Fingers and chips must be kept out of the mesh between a rack and its drive pinion, and this wall closes the pinion's three free sides. Measured from the pinion's axis and from the plane on which the rack is seated, the teeth are 50.7 mm across and lie 1 to 21 mm up, the pinion's end screw reaches 7.3 mm below the plane, a 92 mm square steel plate at 23 mm up carries the wall, the rack's supporting strip begins 19.9 mm to one side of the axis, and below the plane lies a beam, 12 mm away, on one of the three drives, and the bed's tube, 30 mm away, on the other two. An M6 felt oiler, whose felt ends 17.5 mm inside its seat, has to touch the teeth from the side 11 mm up; production needs 450 walls a year.

Nothing but a stray hand or chips loads this wall, so 2 mm DC01 sheet is ample. I bend it as a U with two folds at 2 mm inside radius, open toward the rack.

The oiler sets the width. Its felt ends 17.5 mm inside the outer face, so an outer face 43 mm from the axis puts it 0.1 mm off the tooth tips, which a felt left slightly proud will touch. The U is therefore 86 mm wide, and it leaves a 3 mm ledge on each side of the 92 mm plate for the weld.

The open ends stop 17 mm from the axis on the rack's side, 2.9 mm short of the strip. Over the beam the wall is 31 mm high: from the plate it runs to 8 mm below the rack's seat, which hides the turning screw head and still clears the beam by 4 mm. A single 6.6 mm hole takes the oiler; it is cut in the flat, well away from the folds.

That height guards only the drive over the beam. On the other two it stops 22 mm short of the bed's tube, and a finger can reach under its edge into the mesh. Their walls therefore run to 26 mm below the rack's seat, 49 mm high in all, which leaves 4 mm there too; the oiler's hole stays 12 mm from the plate. The long wall can't serve all three drives, as the beam lies only 12 mm below the seat, so the year's 450 walls are 300 long and 150 short ones, alike but for their height.

The model, in CadQuery:

```python
"""Pinion guard wall. The origin is on the pinion's axis at half the wall's height: 1.5 mm below the rack's seat in the long wall, 7.5 mm above it in the short one; the plate is toward +z, the rack toward -y."""

import cadquery as cq

CLEARANCE = 6.6  # M6
REDUCER_FACE = 51
NIP_HALF = 42
NIP_FRONT = 17
BED_DROP = 26  # how far the wall runs below the rack's seat along the bed
NIP_T = 2
NIP_FLANGE_T = 8
OILER_Z = 11
PLATE_T = 20

height = REDUCER_FACE - PLATE_T - NIP_FLANGE_T + BED_DROP


def round_backed_block(half, r):
    """A block from the wall's front edge to y = half, with its two back corners rounded."""
    return (
        cq.Workplane("XY", origin=(0, -NIP_FRONT, 0))
        .box(2 * half, NIP_FRONT + half, height, centered=(True, False, True))
        .edges("|Z and >Y")
        .fillet(r)
    )


oiler_hole = (
    cq.Workplane("YZ", origin=(-NIP_HALF, 0, OILER_Z + BED_DROP - height / 2))
    .circle(CLEARANCE / 2)
    .extrude(NIP_T, both=True)
)

# the long wall, for the two drives along the bed
result = (
    round_backed_block(NIP_HALF + NIP_T / 2, 2 * NIP_T)
    .cut(round_backed_block(NIP_HALF - NIP_T / 2, NIP_T))
    .cut(oiler_hole)
)
```
